At the top of a rear-wheel steering column, this piece holds the upper bearing of a 30 mm steering stem. The bearing is a flanged composite bush, 34 mm outside and 26 mm long overall, with a flange 42 mm across and 2 mm thick. The piece sits on the steering axis in a level plate 8 mm thick; a head tube, 70 mm outside and 54 mm inside, ends against the plate's underside. The plate's hole and the tube's mouth can be bored to suit. The tiller's socket turns 10.5 mm above the plate's upper face. The lower bearing is 171 mm further down, and a wheel hitting a 30 mm step bends the stem there by 880 N m, or an estimated 3,000 N m at walking speed. Annual quantity is 150.

Upper and lower bearing must share one axis, so this boss is located by the head tube itself. It is a ring turned from S355 tube, 55 mm outside and 28 mm long. Its lower 12 mm enter the tube's bored mouth, 8 mm pass through the plate and 8 mm stand above for the weld. With the bush's 2 mm flange on top, 0.5 mm is left below the turning socket.

The 34 mm bore takes the whole 24 mm body of the bush and leaves a wall of 10.5 mm. The step puts 880 / 0.171 = 5.1 kN on the bush, or 7 MPa over 30 x 24 mm; at walking speed it is 17.5 kN and 24 MPa.

Welding pulls the bore, so it is turned to 33 mm at first, and bored to the 34 mm drawn afterwards, in line with the lower seat. All edges have 1 mm chamfers, which lead the bush in. The bore is masked during powder coating.

The part in build123d (millimetres):

```python
"""Steering boss, upright; its lower end lies on z = 0, and the plate's underside at z = 12."""

from build123d import *

BIG_SEAT = 34
ARM_TOP = 564  # the plate's underside, above the floor
STEER_BOSS_D, STEER_BOSS_TOP, STEER_BOSS_PILOT = 55, ARM_TOP + 16, 12  # it holds the upper bush, and is piloted in the head tube
ON = (Align.CENTER, Align.CENTER, Align.MIN)
d = STEER_BOSS_D
bore = BIG_SEAT
length = STEER_BOSS_TOP - ARM_TOP + STEER_BOSS_PILOT
edge = 1

with BuildPart() as piece:
    Cylinder(d / 2, length, align=ON)
    Cylinder(bore / 2, length, align=ON, mode=Mode.SUBTRACT)
    if edge:
        chamfer(piece.edges().filter_by(GeomType.CIRCLE), edge)

result = piece.part
```
